The deck closes the top and front of a heat press's arm and carries its holding magnet. Dimensions are from the arm's pivot, x forward and z up, press shut.

- It joins two upright cheeks, 4.76 mm thick, outer faces at y = ±60.5. Their top edges lie at z = 18; their front edges at x = 247 run down to z = −10. The corner between has a 3 mm radius.
- A cross web reaches z = 18 at x = 95.
- The magnet stands on top at x = 157: 40 mm diameter, M5 thread in its base, pulled up with 465 N. Its lead passes at (131, y = 20) in a grommet with an 8 mm groove.
- A 16 mm screw at x = 225 and a 7.94 mm rod at x = 127 move up and down through the deck. The screw's knob, with a 25 mm hub, comes down on it as a stop.
- 2,000 a year.

One folded sheet can cover both edges. I use 2.66 mm S235, 121 mm wide to reach the cheeks' outer faces, starting at x = 90 so that it also covers the web. It bends down over the front to z = −8. The 2.66 mm inside radius sits over the cheeks' 3 mm corners. Welded along the cheeks, it ties them into a channel.

The magnet's pull sets the thickness. Taken as a 60 mm strip, less its holes, and hinged at the cheeks, the deck sees 465 × 111.4 / 4 = 13 Nm and about 224 MPa. The welded edges bring the real figure lower.

Four holes pierce the top: 5.5 mm for the magnet's screw, 8 mm for the grommet, 11 mm round the rod and 18 mm round the pressure screw. The last leaves a ring about 3.5 mm wide for the knob's hub to land on. The deck is laser cut, folded, and powder coated after welding.

The model, in FreeCAD:

```python
"""Deck."""

import math

import FreeCAD as App
import Part
from FreeCAD import Vector

PLATE = 4.76
DECK_T = 2.66
CLEAR = {3: 3.4, 4: 4.5, 5: 5.5, 6: 6.6, 8: 9}  # ISO 273 clearance holes
CHEEK_IN = 55.7
CHEEK_OUT = CHEEK_IN + PLATE
ARM_LOW = -10
ARM_TOP = 18
ARM_END = 247
DECK_START, DECK_TOP = 90, ARM_TOP + DECK_T
GUIDE_X = 127
MAGNET_X = 157
SCREW_X = 225
LEAD_HOLE = (131, 20)

nose = ARM_END + DECK_T
# Section of the bent sheet: inside radius DECK_T, outside radius 2 * DECK_T
bend = Vector(ARM_END - DECK_T, -CHEEK_OUT, ARM_TOP - DECK_T)
diagonal = Vector(math.sqrt(0.5), 0, math.sqrt(0.5))
p1 = Vector(DECK_START, -CHEEK_OUT, DECK_TOP)
p2 = Vector(nose - 2 * DECK_T, -CHEEK_OUT, DECK_TOP)
p3 = Vector(nose, -CHEEK_OUT, DECK_TOP - 2 * DECK_T)
p4 = Vector(nose, -CHEEK_OUT, ARM_LOW + 2)
p5 = Vector(ARM_END, -CHEEK_OUT, ARM_LOW + 2)
p6 = Vector(ARM_END, -CHEEK_OUT, ARM_TOP - DECK_T)
p7 = Vector(ARM_END - DECK_T, -CHEEK_OUT, ARM_TOP)
p8 = Vector(DECK_START, -CHEEK_OUT, ARM_TOP)
section = Part.Wire([
    Part.makeLine(p1, p2),
    Part.Arc(p2, bend + diagonal * (2 * DECK_T), p3).toShape(),
    Part.makeLine(p3, p4),
    Part.makeLine(p4, p5),
    Part.makeLine(p5, p6),
    Part.Arc(p6, bend + diagonal * DECK_T, p7).toShape(),
    Part.makeLine(p7, p8),
    Part.makeLine(p8, p1),
])
deck = Part.Face(section).extrude(Vector(0, 2 * CHEEK_OUT, 0))

for x, y, d in (SCREW_X, 0, 18), (MAGNET_X, 0, CLEAR[5]), (GUIDE_X, 0, 11), (*LEAD_HOLE, 8):
    deck = deck.cut(Part.makeCylinder(d / 2, DECK_T + 2, Vector(x, y, ARM_TOP - 1)))

result = deck
Part.show(result)
```
